The flight pack of a small quadcopter is a soft pouch that lies on a hard plastic deck. Something is needed between them to spare the pouch in crashes and stop it sliding while a rubber ring holds it down with about 5 N.

All positions are in mm aft of the rotors' middle, on the centre line. The pouch is 24 wide and runs from 2 to 38; its underside is flat over 19.5 of that width. The deck is at least 21 wide there and ends at 39. It has two openings, both 14 wide, from 6.5 to 20.5 and from 24 to 36. A stop 7 high stands in front of the pouch, which should sit well down behind it.

The part stays on the craft when the pack is changed, and peels off for repairs. One per craft, 20,000 a year.

Adhesive foam does the cushioning and the fastening in one piece, and a steel-rule die cuts it from sheet with no finishing.

The pad is 18 × 34 mm, so it lies wholly under the flat of the pouch and not under its rounded edges. Placed from 4 to 38 mm, it covers both deck openings. It bonds to the 2 mm strips beside them, to the bridge between and to the deck before and behind them, about 250 mm² in all. The ring's 5 N over that area is only 0.02 MPa.

A 30 mm pad, from 6 to 36 mm, would cover the openings too, but its rear edge would stop level with the end of the rear one. So 14 of its 18 mm would not be bonded, just where a new pack slides in, and the edge could fold or peel. The front edge would have only 0.5 mm of deck before the front opening. A pad laid that much too far aft would lose it, and a spent pack drags at this edge as it is drawn out. The pad therefore runs 2 mm further at each end. It bonds to 2.5 mm of deck in front of the openings and 2 mm behind them.

It is 1 mm thick and is meant to settle to about 0.7 mm, which keeps most of the 7 mm stop in front of the pouch. The corners have a 1.5 mm radius, so they lift less readily when a pack slides in.

CAD program (CadQuery, mm):

```python
"""Cell pad. The origin is the middle of its adhesive underside, 21 mm aft of the rotors' middle; y runs aft."""

import cadquery as cq

PAD_CORNER = 1.5
PAD = (18, 34, 1)  # long enough to bond to the deck before and behind its two openings

result = (
    cq.Workplane("XY")
    .box(*PAD, centered=(True, True, False))
    .edges("|Z")
    .fillet(PAD_CORNER)
)
```
